Slows a small motor down to drive one propeller of a toy quadcopter. Heights in mm above the gear's underside.

- Meshes with a nylon pinion: 11 teeth, module 0.3, 20°, profile shift +0.35, on 6.2 centres. The pinion's teeth start at 0.5.
- Propeller speed is 11,700 rpm with the motor at 32,000.
- Pressed on a knurled 1.5 steel shaft, which reaches 4.2 up from a collar under the gear.
- The propeller's hub is about 4.9 across, starts at 2.2 and must rest at 9.1. It has a 3.2 socket and three notches, 1.1 wide and 1.5 deep, at 60°, 180° and 300°.
- A 1.4 x 5 tapping screw, with its head seated at 10.1, holds the hub down and must carry no torque.
- Peak torque 5 mN m.
- Room: 12 across.
- 800,000 a year.

The speeds ask for a ratio of 2.73, which 30 teeth give against 11. A profile shift of -0.35 balances the pinion's, so the standard centres are 6.15 mm, and the given 6.2 mm leaves 0.05 mm of play.

Acetal runs well against nylon with no grease, and injection moulding makes teeth, stem and drive in one piece. At 5 mN m the tooth force is 5 / 4.5 = 1.1 N. The rim is 2 mm wide, so 1.5 mm of it meets the pinion.

A stem 3.2 mm thick at its root rises to 9.1 mm and carries the hub on its end. Three dogs, 1 mm wide and 1.5 mm high, fit the hub's notches and take the torque. At about 2 mm radius each pushes with 5 / (3 × 2) = 0.8 N.

The lower bore is 1.42 mm, a press fit on the knurl, and 4.6 mm deep, so the shaft never touches bottom. Above it a 1.1 mm pilot runs to the top for the screw, which enters by 4 mm.

CAD program (CadQuery, mm):

```python
"""Gear. z = 0 is its underside; GEAR_Z, SPIGOT_TOP and STEM_Z are heights above the floor that the toy stands on."""

import math
import cadquery as cq

DRAFT = 1.5
FINE_DRAFT = 0.75  # deep walls and bores
PILOT = 1.1
MODULE = 0.3
GEAR_TEETH = 30
SHIFT = 0.35
BACKLASH = 0.06
GEAR_ADDENDUM = 1.1
DEDENDUM = 1.35
GEAR_Z = 24.1
GEAR_W = 2
SPIGOT_D, SPIGOT_TOP = 3.2, 33.2  # the gear's stem, inside the propeller
DOG_W, DOG_H = 1.0, 1.5  # three dogs drive the propeller
SHAFT_D = 1.5
GEAR_BORE_L = 4.6
GRIP = 0.08
STEM_D = 4.9  # the propeller's hub, round the gear's stem
STEM_Z = 26.3  # the hub's lower end


def lean(height, draft=DRAFT):
    """How far a drafted wall leans over that height."""
    return height * math.tan(math.radians(draft))


def teeth(count, shift, addendum=1.0):
    """Involute teeth of 20 degrees; the first points along +x."""
    pitch = MODULE * count / 2
    base, tip, root = pitch * math.cos(math.radians(20)), pitch + MODULE * (addendum + shift), pitch - MODULE * (DEDENDUM - shift)
    thickness = MODULE * (math.pi / 2 + 2 * shift * math.tan(math.radians(20))) - BACKLASH / 2

    def involute(radius):
        angle = math.acos(min(base / radius, 1))
        return math.tan(angle) - angle

    def flank(r, middle, side):
        angle = middle + side * (thickness / (2 * pitch) + involute(pitch) - involute(r))
        return r * math.cos(angle), r * math.sin(angle)

    def polar(r, angle):
        return r * math.cos(angle), r * math.sin(angle)

    start, step = max(base, root), 2 * math.pi / count
    radii = [start + (tip - start) * k / 4 for k in range(5)]
    outline = cq.Workplane("XY").moveTo(*flank(root, 0, -1))
    for middle in (k * step for k in range(count)):
        rising = [flank(r, middle, -1) for r in radii]
        falling = [flank(r, middle, 1) for r in reversed(radii)]
        if root < base:
            outline = outline.lineTo(*rising[0])
        outline = outline.spline(rising[1:], includeCurrent=True)
        outline = outline.threePointArc(polar(tip, middle), falling[0])
        outline = outline.spline(falling[1:], includeCurrent=True)
        if root < base:
            outline = outline.lineTo(*flank(root, middle, 1))
        outline = outline.threePointArc(polar(root, middle + step / 2), flank(root, middle + step, -1))
    return outline.close()


top, bore = SPIGOT_TOP - GEAR_Z, (SHAFT_D - GRIP) / 2

spigot = (
    cq.Workplane("XZ")
    .polyline([
        (0, GEAR_W),
        (SPIGOT_D / 2, GEAR_W),
        (SPIGOT_D / 2 - lean(top - GEAR_W, FINE_DRAFT), top),
        (0, top),
    ])
    .close()
    .revolve(360, (0, 0), (0, 1))
    .faces(">Z")
    .edges()
    .chamfer(0.2)
)

dogs_start, dogs_end = SPIGOT_D / 4, STEM_D / 2 - 0.1
dogs = (
    cq.Workplane("XY", origin=(0, 0, GEAR_W))
    .polarArray((dogs_start + dogs_end) / 2, 60, 360, 3)
    .rect(dogs_end - dogs_start, DOG_W)
    .extrude(DOG_H, taper=DRAFT)
)

bores = (
    cq.Workplane("XZ")
    .polyline([
        (0, 0),
        (bore + 0.15, 0),
        (bore, 0.3),
        (bore, GEAR_BORE_L),
        (PILOT / 2, GEAR_BORE_L),
        (PILOT / 2, top),
        (0, top),
    ])
    .close()
    .revolve(360, (0, 0), (0, 1))
)

gear = (
    teeth(GEAR_TEETH, -SHIFT, GEAR_ADDENDUM)
    .extrude(GEAR_W)
    .union(spigot)
    .edges()
    .filter(lambda edge: edge.geomType() == "CIRCLE" and abs(edge.radius() - SPIGOT_D / 2) < 0.01)
    .fillet(STEM_Z - GEAR_Z - GEAR_W)
    .union(dogs)
    .cut(bores)
)

result = gear
```
